The supply enters a car's window switch through this terminal, 100,000 of which are needed a year.

1. It carries 12 V DC, 10 A running and 25 A in a short stall.
2. Outside, it fits a 3 mm round female terminal and projects 16.2 mm from the switch's rear face. It is the first to enter the socket, so it must find its way in.
3. It passes through a 2.5 mm hole in a plastic floor 3 mm thick.
4. On the floor's inner face lies a brass strap 0.61 mm thick with a 1.9 mm hole, to be joined permanently with low resistance.
5. It must not turn, nor move under 60 N along its axis in either direction.

Low resistance and a permanent joint both suit copper, which rivets well. At this volume the pin is cold headed from wire, so it has no undercuts.

The outer length is 3 mm across and tapers over 1.2 mm to a 2.4 tip that leads into the socket. A 3.5 collar, 0.8 high, bears on the rear face: 60 N over its 4.7 mm² is 13 MPa on the plastic. A straight knurl, 2.53 mean diameter, bites into the 2.5 hole and stops the pin turning.

Inside, the shank ends in a shoulder level with the floor. A 1.8 tenon passes through the strap and is riveted to a head 3 across and 0.7 high. The strap is thus gripped between shoulder and head, metal on metal, and the joint does not depend on the plastic staying tight. The tenon's 2.5 mm² carries 10 A at 4 A/mm².

The model, in OpenSCAD:

```openscad
// Long pin.

$fn = 96;

BACK_Z = -18.5;
DECK_Z = -15.5;
PIN_D = 3;
LONG_PIN = 16.2;
TIP_D = 2.4;
TIP_L = 1.2;
COLLAR_D = 3.5;
COLLAR_H = 0.8;
// a strip is riveted between shoulder and head, metal on metal
SHANK_D = 2.4;
TENON_D = 1.8;
HEAD_D = 3;
HEAD_H = 0.7;
HEAD_R = 0.5;
// a straight knurl, drawn at its mean diameter; its teeth cut into the base's floor
KNURL_D = 2.53;
KNURL_L = 2.4;
STRAP_T = 0.61;

// Radius and height of a pin, from its tip to the shoulder on which its strip lies.
function pin_profile(length, seat) = [
    [0, -length], [TIP_D / 2 - 0.15, -length], [TIP_D / 2, -length + 0.15], [PIN_D / 2, -length + TIP_L],
    [PIN_D / 2, -COLLAR_H - 0.15], [COLLAR_D / 2, -COLLAR_H + 0.15], [COLLAR_D / 2, 0],
    [KNURL_D / 2, 0], [KNURL_D / 2, KNURL_L], [SHANK_D / 2, KNURL_L + 0.3], [SHANK_D / 2, seat - BACK_Z]
];

// Points of a quarter circle, from +x round to +y.
function quarter_arc(centre, r) = [
    for (a = [0 : 360 / $fn : 90]) centre + r * [cos(a), sin(a)]
];

module pin(length, seat, strip) {
    shoulder = seat - BACK_Z;
    grip = shoulder + strip;

    rotate_extrude()
        polygon(concat(
            pin_profile(length, seat),
            [[TENON_D / 2, shoulder], [TENON_D / 2, grip], [HEAD_D / 2, grip]],
            quarter_arc([HEAD_D / 2 - HEAD_R, grip + HEAD_H - HEAD_R], HEAD_R),
            [[0, grip + HEAD_H]]
        ));
}

pin(length = LONG_PIN, seat = DECK_Z, strip = STRAP_T);
```
